- Through this line a vacuum vessel is pumped down to 40 Pa before its cold surfaces take over.
- Datum: the vessel's axis and its floor's top face; x points sideways.
- Floor: 10 mm thick, with a 20.4 mm hole at x = 80 mm.
- KF25 flange: faces sideways, its axis 60 mm below the datum. Its socket is 20.1 mm wide and 4 mm deep, with the bottom at x = 141 mm; the sealing face is at x = 151 mm.
- Floor and flange are stainless steel 304.
- Load: 1 bar from outside; allow 50 N from a hose at the sealing face.
- High vacuum inside, up to 70 °C. 300 a year.

The line leaves the floor downward and must end sideways, so one piece of 304 tube is draw-bent through 90 degrees. A bought elbow would add welds that could leak.

The tube is 20 mm outside, to suit the floor's hole and the flange's socket. The wall is 1.5 mm and the bore 17 mm. At 40 Pa it passes about 1,350 x 0.017⁴ x 40 / 0.108 = 0.042 m³/s, or 42 L/s.

A hose pulling with 50 N acts at most 93 mm from the tube's upper end: 4.6 N m / 375 mm³ = 12 MPa, which is small for 304.

The centreline radius is 30 mm, 1.5 diameters. Within a drop of 60 mm and a run of 61 mm that leaves straight ends of 30 and 31 mm. They give the bender a grip, and keep the tube round where it enters floor and flange. The upper end finishes flush with the floor.

CAD program (CadQuery, mm):

```python
"""Roughing elbow. The origin is the middle of its upper end: level with the floor's top face, 80 mm along x from the vessel's axis."""

import cadquery as cq

FLOOR_Z, FLOOR_T = 412, 10
FLOOR_TOP = FLOOR_Z + FLOOR_T
KF_IN = 4
ROUGH_X = 80
ROUGH_Z = 362
ROUGH_FACE = 151
ROUGH_HUB_L = 14
ROUGH_D, ROUGH_T, ROUGH_R = 20, 1.5, 30
ROUGH_END_X = ROUGH_FACE - ROUGH_HUB_L + KF_IN - ROUGH_X
ROUGH_END_Z = ROUGH_Z - FLOOR_TOP

path = (
    cq.Workplane("XZ")
    .moveTo(0, 0)
    .lineTo(0, ROUGH_END_Z + ROUGH_R)
    .tangentArcPoint((ROUGH_R, ROUGH_END_Z), relative=False)
    .lineTo(ROUGH_END_X, ROUGH_END_Z)
)

tube = (
    cq.Workplane("XY")
    .circle(ROUGH_D / 2)
    .circle(ROUGH_D / 2 - ROUGH_T)
    .sweep(path)
)

result = tube
```
